- Two per cart, 400 a year.
- Holds a hinge switch at the right distance from the frame, so that its shaft lines up with a bumper's pivot.
- The pivot axis stands 25 mm ahead of the frame's flat steel front.
- The switch body is 30 mm deep, centred on that axis, and 31 high.
- Two M4 x 35 screws pass through the body from the front. They stand one above the other, 20 mm apart.
- The frame behind is 6 mm thick and shall not be drilled.
- Load: only the switch's own turning resistance and the tug of its cable.

Half the switch's depth is 15 mm and the axis stands 25 ahead, so 10 mm remain to be filled. A block of that thickness, welded to the frame, does it and also carries the threads. The frame then needs no holes.

Of each 35 mm screw, 30 lie in the switch, so 5 mm engage: one and a quarter diameters of M4. The holes are tapped right through, which leaves 5 mm free beyond the screw's end.

I cut its outline by laser from 10 mm S235, which welds to the frame. The 3.3 mm core holes are drilled, as they are too narrow for a laser in plate of that thickness. At 36 x 24 mm it projects 2.5 mm above and below the switch body, and keeps the weld seams at least 6 mm from the threads.

The part in build123d (millimetres):

```python
"""Switch spacer, drawn lying on its back: z = 0 is the face on the frame, z points ahead and x up."""

from build123d import *

SIDES = (-1, 1)  # lower, upper screw
PIVOT_AHEAD = 25
SWITCH_Z = 101
SWITCH_DEEP = 30
SWITCH_SCREWS, SWITCH_LIFT = [(-36, SWITCH_Z + s * 10) for s in SIDES], PIVOT_AHEAD - SWITCH_DEEP // 2


class Rings(BaseSketchObject):
    """Circles of one diameter at several spots; holes, unless told otherwise."""

    def __init__(self, spots, diameter, mode=Mode.SUBTRACT):
        super().__init__(Compound([Face(Wire.make_circle(diameter / 2, Plane((*p, 0)))) for p in spots]), mode=mode)


with BuildPart() as spacer:
    with BuildSketch():
        RectangleRounded(36, 24, 3)
        Rings([(z - SWITCH_Z, 0) for _, z in SWITCH_SCREWS], 4)
    extrude(amount=SWITCH_LIFT)

result = spacer.part
```
